- Two of these hold a resolver's stator in a motor housing. Slackened, they must let it turn to its zero, and let it be lifted out without removing their screws.
- Datum: motor axis; z = 0 at the rear face of the resolver's flange.
- Resolver: flange 36.97 mm across, its body behind the flange 34 mm.
- Housing: a ledge at z = 0 outside a diameter of 49.2 mm; between the flange and that ledge the floor lies 0.5 mm lower. A wall stands at 51.8 mm.
- Screw: M3, head 5.5 mm, at radius 21.6.
- Only the resolver's small reaction torque acts, plus the screw's own force; 130 °C.
- Needed: 12,000 a year.

The clamp is a round washer with one flat. At 8.4 mm across, it reaches in to radius 17.4. That covers 1.1 mm of the flange and clears the 34 mm body by 0.4 mm. On the other side it rests on the ledge and stays 0.1 mm off the wall. The screw pulls it down between these two supports, over the lower floor, so its force reaches the flange.

The flat lies 3.05 mm from the hole's middle. A quarter turn brings it inward, to radius 18.55, just outside the flange, and the resolver comes free with the screws still in.

The part is 1.2 mm thick and stamped from hard 301 strip, which springs back after being bent between its supports. The hole is 3.2 mm. The flat's corners are rounded 0.8 mm, and tumbling takes off the burrs.

The model, in CadQuery:

```python
"""Resolver clamp.

The origin is the middle of the hole, on the face that rests on the flange; z runs to the rear.
While the clamp holds, the motor axis lies at x = 0, y = 21.6.
"""

import cadquery as cq

RESOLVER_D = 37
CLAMP_R = 21.6
CLAMP_D = 8.4
CLAMP_T = 1.2

# a quarter turn brings the flat inward and frees the resolver
flat = (
    cq.Workplane("XY")
    .box(CLAMP_D, CLAMP_D, CLAMP_T, centered=(False, True, False))
    .translate((CLAMP_R - RESOLVER_D / 2 - 0.05, 0, 0))
)
clamp = (
    cq.Workplane("XY")
    .circle(CLAMP_D / 2)
    .extrude(CLAMP_T)
    .cut(flat)
    .faces(">X")
    .edges("|Z")
    .fillet(0.8)
    .faces(">Z")
    .workplane(origin=(0, 0, 0))
    .hole(2 * 1.6)
)

result = clamp
```
